A toy bird's tail is set by hand from 5° to 25° up and must stay where it clicks. You design the fixed half of that hinge. Datum is the hinge axis, X aft, Y up, mm.

The boom, a 1.4 square tube, comes along Y = 0 and ends at X = -4.5. The foam body's top edge is at Y = -1.4, up to X = -8.

The moving half has a 4.0 knuckle, 1.6 thick, with a 1.45 bore. In the same plane it has a sector of 11.0 radius with notches 0.35 deep, 0.1 wide at the floor, flanks 50° (upper) and 30° (lower) off the radius. The notch in use always faces 140° from aft, up and forward. At 25° the sector presents a flat at Y = 2.6, X -10.7 to -2.5. At 5° a horn lies at Y = -1.4, reaching X = -7.

Hold 0.1 N at the tail's tip, 130 aft; let go before 1 N. 200,000 a year.

The click needs a spring, and a moulded nylon leaf gives one without another part. It rises from the mount square to the 140° direction, about 7.6 mm long, tapering from 1.2 to 0.7 mm. Lifting its nose 0.43 mm out of a notch would strain an even 1.2 mm leaf by 1.5 x 1.2 x 0.43 / 7.6² = 1.3%; the taper spreads the bend and brings that down to about 0.9%. I estimate that the tail lets go at 0.3 to 0.5 N at its tip, perhaps half in damp nylon; this is to be tested.

The nose has 30° flanks on both sides, so it enters the notch freely. It is moulded 0.08 mm too far in, so it seats without rattle.

The boom enters an 11 mm deep square seat, which stops roll. The fork is 1.7 mm wide for the 1.6 mm knuckle. One jaw is 0.8 mm thick with a clearance hole, the other 2.8 mm with a 1.1 mm pilot, so a 1.4 mm screw draws the thin jaw in and adds friction.

A pad at Y = 2.6 and the flat underside meet the two end flats. In PA6 it moulds with two slides, for seat and fork.

The part in FreeCAD (millimetres):

```python
"""Tail mount. Origin on the trim hinge, X aft along the boom, Y up. The nose of the leaf is drawn as moulded, a little into its notch."""

from math import cos, radians, sin, tan
import FreeCAD as App
import Part
from FreeCAD import Vector

CLUSTER_PINION_FACE = 2.2
CRANK_HUB_H = 1
PINION_AHEAD = 1.8
PIN_HEAD_H = 0.4
END_PLAY = 0.1  # of the knuckle in the fork, both faces together
SWEEP_GAP = 0.6  # in the wing drive, whose lengths here only set where the boom starts
LEAD_IN = 0.3  # depth of the flare at the mouth of the boom's seat; each side flares by half as much
ROD_T = 1
GLUE_PLAY = 0.1
BOOM_W = 1.4
BOOM_L = 93
BOOM_SOCKET_W = 2.8
MOTOR_SHAFT_L = 4.5
LUG_FACE = ROD_T / 2 + END_PLAY
CRANK_BOSS_H = CRANK_HUB_H + PIN_HEAD_H + SWEEP_GAP
GEAR_FRONT = LUG_FACE + CRANK_BOSS_H
WHEEL_FRONT = GEAR_FRONT + CLUSTER_PINION_FACE
PINION_FRONT = WHEEL_FRONT - PINION_AHEAD
PLATE_BACK = PINION_FRONT + MOTOR_SHAFT_L
TRIM_X = 105
KNUCKLE_W = 1.6
FORK_H, FORK_FLOOR, FORK_BACK, FORK_JAW, FORK_NUT = 4, 2.5, 1.2, 0.8, 2.8  # the screw draws the thin jaw onto the knuckle
TRIM_PILOT = 1.1
TRIM_BORE = 1.45
SECTOR_R, NOTCH_DEPTH, NOTCH_FLOOR, NOTCH_FLANK = 11, 0.35, 0.1, 30
CLICK_ANGLE, CLICK_PRESS, LEAF_GAP, LEAF_W, LEAF_ROOT_T, LEAF_TIP_T = 140, 0.08, 0.25, 2.8, 1.2, 0.7
MOUNT_L, STOP_FROM, STOP_TO, STOP_H = 15.5, 5, 7, 2.6  # the flat stops lie this far ahead of the hinge


def polar(r, angle):
    return Vector(r * cos(radians(angle)), r * sin(radians(angle)), 0)


BOOM_FROM = PLATE_BACK


def boom_seat(depth):
    """The square hole for the boom, from z = 0 down, with a lead-in."""
    w = BOOM_W + GLUE_PLAY
    sections = []
    for z, side in ((0, w + LEAD_IN), (-LEAD_IN, w), (-depth, w)):
        s = side / 2
        sections.append(Part.makePolygon([Vector(x, y, z) for x, y in ((-s, -s), (s, -s), (s, s), (-s, s), (-s, -s))]))
    return Part.makeLoft(sections, True, True)


BOOM_END = BOOM_FROM + BOOM_L - TRIM_X
FORK_GAP = KNUCKLE_W + END_PLAY
FORK_LEFT, FORK_RIGHT = FORK_GAP / 2 + FORK_JAW, -FORK_GAP / 2 - FORK_NUT
LEAF_L = ((SECTOR_R + LEAF_GAP) * sin(radians(CLICK_ANGLE)) - BOOM_SOCKET_W / 2) / -cos(radians(CLICK_ANGLE))


def turned(points, angle):
    rotation = App.Rotation(Vector(0, 0, 1), angle)
    return [rotation.multVec(Vector(x, y, 0)) for x, y in points]


def wedge(tip, back, ramp=NOTCH_FLANK):
    """The outline of a notch or of the leaf's nose, between two radii along X."""
    raising, lowering = (NOTCH_FLOOR / 2 + (back - tip) * tan(radians(flank)) for flank in (ramp, NOTCH_FLANK))
    return [(back, -raising), (tip, -NOTCH_FLOOR / 2), (tip, NOTCH_FLOOR / 2), (back, lowering)]


def mount_seat():
    seat = boom_seat(MOUNT_L + BOOM_END)
    seat.Placement = App.Placement(Vector(-MOUNT_L, 0, 0), App.Rotation(Vector(0, 1, 0), -90))
    return seat


half, face, back = BOOM_SOCKET_W / 2, SECTOR_R + LEAF_GAP, -FORK_FLOOR - FORK_BACK
nose = wedge(SECTOR_R - NOTCH_DEPTH - CLICK_PRESS, face)

low, high = polar(FORK_H / 2, -110), polar(FORK_H / 2, 110)
knuckle_end = Part.Arc(high, Vector(FORK_H / 2, 0, 0), low).toShape()
sides = Part.makePolygon([low, Vector(-FORK_FLOOR, -half, 0), Vector(back, -half, 0), Vector(back, half, 0), Vector(-FORK_FLOOR, half, 0), high])
fork = Part.Face(Part.Wire([knuckle_end] + sides.Edges))
fork.translate(Vector(0, 0, FORK_RIGHT))
fork = fork.extrude(Vector(0, 0, FORK_LEFT - FORK_RIGHT))
fork = fork.cut(Part.makeBox(2 * FORK_H, 2 * FORK_H, FORK_GAP, Vector(-FORK_FLOOR, -FORK_H, -FORK_GAP / 2)))

socket = Part.makeBox(MOUNT_L + back, BOOM_SOCKET_W, LEAF_W, Vector(-MOUNT_L, -half, -LEAF_W / 2))
stop = Part.makeBox(STOP_TO - STOP_FROM, STOP_H, LEAF_W, Vector(-STOP_TO, 0, -LEAF_W / 2))

leaf = turned([(face + LEAF_TIP_T, nose[0][1]), *nose, (face, LEAF_L)], CLICK_ANGLE)
leaf.append(Vector(leaf[-1].x + LEAF_ROOT_T / cos(radians(CLICK_ANGLE)), half, 0))
leaf = Part.Face(Part.makePolygon(leaf + [leaf[0]]))
leaf.translate(Vector(0, 0, -LEAF_W / 2))
leaf = leaf.extrude(Vector(0, 0, LEAF_W))

mount = fork.multiFuse([socket, stop, leaf]).removeSplitter()
mount = mount.cut(mount_seat())
down = Vector(0, 0, -1)
mount = mount.cut(Part.makeCylinder(TRIM_BORE / 2, FORK_JAW, Vector(0, 0, FORK_LEFT), down))
mount = mount.cut(Part.makeCylinder(TRIM_PILOT / 2, FORK_LEFT - FORK_RIGHT, Vector(0, 0, FORK_LEFT), down))

result = mount.removeSplitter()
Part.show(result)
```
